- Closes the outer end of a vane vacuum pump's iron cylinder and carries one end of its rotor; 1,500 a year.
- Datum: shaft axis on the cylinder's end face; x right, y up, z outward, mm.
- Cylinder: 110 bore centred at (6.4, −6.4). About that centre, at radius 70: M8 threads at 45, 135, 225 and 315°, 6 mm dowels at 90 and 180°. O-ring in its face.
- Rotor: 91.9 across, 1,440 rpm, set 0.04 off the bore. The oil room under its three vanes lies within 29 of the axis; oil must pass from one to the next.
- Needle bearing 37 × 20, 660 N; outboard of it a seal, 42 × 8.
- Fan grille: 48.5 hole, seat at z 36, four M5 on a 66 circle at 45°.
- Air pipe: M8×1 banjo at (−17.6, −54.2), seat at z 14; 0.4 m³/h into the cell.
- Oil at 80 °C, about 0.8 l/min, from behind the bearing to the cell at 315°.

Cast iron grows with the iron cylinder and takes a ground running face, so I sand cast the cover and machine it. The bearing seat, seal seat and 48 mm spigot are turned in one set-up, which keeps shaft and grille on one axis.

A recess 56 across and 3 deep joins the rooms under the vanes, so oil driven out by one vane follows the next. The bearing sits 2 mm short of the seal. From that gap a 4 mm hole, tilted 30° to the shaft, leads to the running face. There a groove 2 wide and 0.8 deep meters the oil, ending 5 mm outside the rotor, in the open cell.

The air passes a 1 mm jet, 3.5 long, under the banjo's thread. Screws and banjo sit on spot faces that leave 14 mm of plate. The dowel holes are reamed together with the cylinder once the rotor's 0.04 gap is set, because separate drilling would not hold it.

CAD program (CadQuery, mm):

```python
"""Fan end cover."""

from math import acos, cos, degrees, radians, sin, tan
import cadquery as cq


class Holes:
    """Mouths, their height, and the way they face (1 up, -1 down); tapped if they have a pitch."""

    def __init__(self, at, z, out, depth, d, pitch=0):
        self.at, self.z, self.out = at, z, out
        self.depth, self.d, self.pitch = depth, d, pitch


def polar(r, angle, about=(0, 0)):
    return about[0] + r * cos(radians(angle)), about[1] + r * sin(radians(angle))


M5 = (5, 0.8)
M8_FINE = (8, 1)
LEAD_IN = 1.5
LEAD_ANGLE = 30
SAND_DRAFT = 1
SAND_STOCK = 2.5
BLEND = 3
DIAGONALS = (45, 135, 225, 315)
OFFSET = 9
SEAL_LINE = 135
CENTRE = [(0, 0)]
BORE_AT = polar(OFFSET, SEAL_LINE + 180)
BARREL_R = 67
EAR_CIRCLE = 70
EAR_R = 10
DOWEL_ANGLES = (SEAL_LINE - 45, SEAL_LINE + 45)
BOLTS = [polar(EAR_CIRCLE, a, BORE_AT) for a in DIAGONALS]
DOWELS = [polar(EAR_CIRCLE, a, BORE_AT) for a in DOWEL_ANGLES]
COVER_T, HUB_H, SPIGOT_H, SPIGOT_D, HUB_R, LOBE_R, PLATE_T = 14, 36, 40, 48, 29, 9, 15.6
LOBE_CIRCLE = 33
LOBES, SPIGOT_PLAY = [polar(LOBE_CIRCLE, a) for a in DIAGONALS], 0.04
BEARING = (30, 37, 20)
LIP_SEAL = (30, 42, 8)
SHAFT_WAY = Holes(CENTRE, SPIGOT_H, 1, SPIGOT_H, 33)
BEARING_SEAT = Holes(CENTRE, SPIGOT_H, 1, 34, BEARING[1] - 0.02)  # N7, for a drawn cup
SEAL_SEAT = Holes(CENTRE, SPIGOT_H, 1, 12, LIP_SEAL[1])
SEAT_MOUTHS = [(SEAL_SEAT.d, SPIGOT_H), (BEARING_SEAT.d, SPIGOT_H - SEAL_SEAT.depth)]
ROOT_RECESS = Holes(CENTRE, 0, -1, 3, 56)  # joins the roots of the slots: the oil that one vane drives out follows the next
COVER_SEATS = Holes(BOLTS, PLATE_T, 1, PLATE_T - COVER_T, 16)
COVER_BOLTS = Holes(BOLTS, COVER_T, 1, COVER_T, 9)
COVER_DOWELS = Holes(DOWELS, PLATE_T, 1, PLATE_T, 6)  # H7, drilled and reamed through the covers once the rotor's gap is set
GUARD_TAPS = Holes(LOBES, HUB_H, 1, 10, *M5)
CELL_PORT = polar(57, 252)
BALLAST_PORT = Holes([CELL_PORT], 0, -1, 4, 1)  # always open: 0.4 m3/h of air
# Seat and thread of the banjo over a jet.
BANJO_SEAT = Holes([CELL_PORT], COVER_T + 5, 1, 5, 16)
BANJO_TAP = Holes([CELL_PORT], COVER_T, 1, 8.5, *M8_FINE)
FEED_R = 48
FEED_BOSS = 17
DRAIN_TILT = 30
DRAIN_D, DRAIN_L = 4, 37
OIL_GROOVE = (2, 0.8)
OIL_WAY = (34, 50)  # at the widest cell, which stays under the tank's pressure even with the inlet open
DRAIN_OUT = cq.Vector(*polar(sin(radians(DRAIN_TILT)), SEAL_LINE + 180), -cos(radians(DRAIN_TILT)))


def ear_points(body_r, reach, ear_r, blend, angle, about=(0, 0)):
    """Where the arcs of a blended ear on a round body meet, anticlockwise: body, ear, ear, body."""
    blend_reach = body_r + blend
    spread = degrees(acos((reach**2 + blend_reach**2 - (ear_r + blend) ** 2) / (2 * reach * blend_reach)))
    ear = polar(reach, angle, about)
    on_body, on_ear = [], []
    for a in (angle - spread, angle + spread):
        centre = polar(blend_reach, a, about)
        on_body.append(polar(body_r, a, about))
        on_ear.append(tuple(e + (c - e) * ear_r / (ear_r + blend) for e, c in zip(ear, centre)))
    return [on_body[0], *on_ear, on_body[1]]


def tangent_arcs(outline, points):
    """Carries an outline on through these points in tangent arcs."""
    for point in points:
        outline = outline.tangentArcPoint(point, relative=False)
    return outline


def drill(body, *sets):
    for holes in sets:
        mouths = cq.Workplane("XY", origin=(0, 0, holes.z)).pushPoints(holes.at)
        body = body.cut(mouths.circle(holes.d / 2).extrude(-holes.out * holes.depth))
        if holes.pitch:
            core = mouths.circle((holes.d - holes.pitch) / 2).extrude(-holes.out * (holes.depth + 2 * holes.pitch))
            body = body.cut(core)
    return body


def end_cover_casting():
    ears = [
        point
        for a in sorted(DIAGONALS + DOWEL_ANGLES)
        for point in ear_points(BARREL_R, EAR_CIRCLE, EAR_R, 5, a, BORE_AT)
    ]
    plate = (
        cq.Workplane("XY", origin=(0, 0, -SAND_STOCK))
        .moveTo(*ears[-1])
        .threePointArc(polar(BARREL_R, 0, BORE_AT), ears[0])
    )
    plate = tangent_arcs(plate, ears[1:]).close().extrude(SAND_STOCK + PLATE_T, taper=SAND_DRAFT)

    r = 4
    side, lobe_y = LOBES[0][0] + LOBE_R, LOBES[0][1]
    boss_x, boss_y = FEED_R + SAND_STOCK, FEED_BOSS / 2  # boss for the oil feed of the cylinder's other cover, which shares this casting; not drilled here
    lobes = [ear_points(HUB_R, LOBE_CIRCLE, LOBE_R, r, a) for a in DIAGONALS]
    hub = (
        cq.Workplane("XY", origin=(0, 0, PLATE_T))
        .moveTo(boss_x, r - boss_y)
        .lineTo(boss_x, boss_y - r)
        .tangentArcPoint((boss_x - r, boss_y), relative=False)
        .lineTo(side + r, boss_y)
        .tangentArcPoint((side, boss_y + r), relative=False)
        .lineTo(side, lobe_y)
    )
    hub = tangent_arcs(hub, [*lobes[0][2:], *lobes[1], *lobes[2], *lobes[3][:2], (side, -lobe_y)])
    hub = (
        hub.lineTo(side, -boss_y - r)
        .tangentArcPoint((side + r, -boss_y), relative=False)
        .lineTo(boss_x - r, -boss_y)
        .tangentArcPoint((boss_x, r - boss_y), relative=False)
        .close()
        .extrude(SPIGOT_H + SAND_STOCK - PLATE_T, taper=SAND_DRAFT)
    )
    hub_foot = cq.selectors.BoxSelector(
        (-side - 1, -side - 1, PLATE_T - 0.1), (boss_x + 1, side + 1, PLATE_T + 0.1), boundingbox=True
    )
    return plate.union(hub).edges(hub_foot).fillet(BLEND)


def end_cover(jet, lobe_taps):
    cover = end_cover_casting().intersect(
        cq.Workplane("XY").box(500, 500, HUB_H, centered=(True, True, False))
    )
    spigot = (
        cq.Workplane("XY", origin=(0, 0, HUB_H))
        .circle((SPIGOT_D - SPIGOT_PLAY) / 2)
        .extrude(SPIGOT_H - HUB_H)
    )
    cover = drill(
        cover.union(spigot),
        SHAFT_WAY, BEARING_SEAT, SEAL_SEAT, ROOT_RECESS, COVER_SEATS, COVER_BOLTS, COVER_DOWELS,
        lobe_taps, jet, BANJO_SEAT, BANJO_TAP,
    )
    for d, z in SEAT_MOUTHS:
        mouth_r = d / 2 + LEAD_IN * tan(radians(LEAD_ANGLE))
        cover = cover.cut(
            cq.Workplane(obj=cq.Solid.makeCone(d / 2, mouth_r, LEAD_IN, cq.Vector(0, 0, z - LEAD_IN)))
        )
    return cover


drain_at = cq.Vector(*polar(OIL_WAY[0], SEAL_LINE + 180), 0) + DRAIN_OUT * 2
drain_way = cq.Workplane(obj=cq.Solid.makeCylinder(DRAIN_D / 2, DRAIN_L, drain_at, DRAIN_OUT * -1))

# meters about 0.8 litres a minute of hot oil into the cells
oil_groove = (
    cq.Workplane("XY")
    .pushPoints([polar(sum(OIL_WAY) / 2, SEAL_LINE + 180)])
    .slot2D(OIL_WAY[1] - OIL_WAY[0] + OIL_GROOVE[0], OIL_GROOVE[0], SEAL_LINE + 180)
    .extrude(OIL_GROOVE[1])
)

result = end_cover(BALLAST_PORT, GUARD_TAPS).cut(drain_way).cut(oil_groove)
```
